A robot's encoders keep their turn counts from a small battery pack, which lies against an upright plate inside the base. This part holds the pack there.

- Pack: two cells side by side in a soft sleeve, 50 mm long, 29 mm wide and 14.5 mm thick, 40 g. It lies flat on the plate with its length level.
- Datum: the pack's centre on the plate. The plate is 4 mm thick and has two M3 threads at 35 mm to each side, on the pack's long centreline.
- The pack must not slide down, up or sideways, and must not be squeezed.
- The cells are changed every few years with a hex key.
- The base stands still; indoors, 5 to 40 °C.
- 40 a year.

The load is only 0.4 N, so the part just has to fence the pack in. One strip of 1.5 mm 5052 sheet does it, laser cut and bent without a tool of its own; 5052 takes the 1.5 mm inside bends.

The strap is 20 mm wide and runs along the pack. Its legs stand 53 mm apart inside, 1.5 mm clear of each end. The crown lies 15 mm above the plate, so 0.5 mm is left over the cells and the sleeve is not squeezed.

The legs stop sideways movement only. Two tabs, 10 mm wide, therefore fold down over the pack's long sides, 0.5 mm clear, and reach about 7 mm below the crown. The lower one keeps the pack from sliding down the upright plate.

The feet turn outward and have 3.4 mm holes at ±35 mm, where a key reaches both screws from the front.

CAD program (CadQuery, mm):

```python
"""Battery strap."""

import cadquery as cq

CLEARANCE = {3: 3.4, 4: 4.5, 5: 5.5}
CELL_D = 14.5
CELL_L = 50
PACK_PLAY = 0.5
STRAP_T, STRAP_W, STRAP_FOOT, STRAP_TAB = 1.5, 20, 11, (10, 8)  # tab: wide, long

PACK_HALF = CELL_L / 2 + 2 * STRAP_T
STRAP_H, STRAP_TAB_Y = CELL_D + PACK_PLAY, CELL_D + PACK_PLAY + STRAP_T / 2
STRAP_SCREWS = [(side * (PACK_HALF + STRAP_FOOT - 4), 0) for side in (1, -1)]

leg, crown, tab = PACK_HALF - STRAP_T, STRAP_H + STRAP_T, STRAP_TAB_Y + STRAP_T / 2
inner, outer = STRAP_T, 2 * STRAP_T  # bend radii
foot_end = PACK_HALF + STRAP_FOOT
tab_end = STRAP_H + STRAP_T / 2 - STRAP_TAB[1]

strap = (
    cq.Workplane("XZ")
    .moveTo(0, crown)
    .lineTo(PACK_HALF - outer, crown)
    .tangentArcPoint((PACK_HALF, crown - outer), relative=False)
    .lineTo(PACK_HALF, STRAP_T + inner)
    .tangentArcPoint((PACK_HALF + inner, STRAP_T), relative=False)
    .lineTo(foot_end, STRAP_T)
    .lineTo(foot_end, 0)
    .lineTo(leg + outer, 0)
    .tangentArcPoint((leg, outer), relative=False)
    .lineTo(leg, STRAP_H - inner)
    .tangentArcPoint((leg - inner, STRAP_H), relative=False)
    .lineTo(0, STRAP_H)
    .mirrorY()
    .extrude(STRAP_W / 2, both=True)
)

# a tab on each side keeps the pack from sliding out
tabs = (
    cq.Workplane("YZ")
    .moveTo(0, crown)
    .lineTo(tab - outer, crown)
    .tangentArcPoint((tab, crown - outer), relative=False)
    .lineTo(tab, tab_end)
    .lineTo(tab - STRAP_T, tab_end)
    .lineTo(tab - STRAP_T, STRAP_H - inner)
    .tangentArcPoint((tab - STRAP_T - inner, STRAP_H), relative=False)
    .lineTo(0, STRAP_H)
    .mirrorY()
    .extrude(STRAP_TAB[0] / 2, both=True)
)

screw_holes = (
    cq.Workplane("XY")
    .pushPoints(STRAP_SCREWS)
    .circle(CLEARANCE[3] / 2)
    .extrude(STRAP_T)
)

result = strap.union(tabs).cut(screw_holes)
```
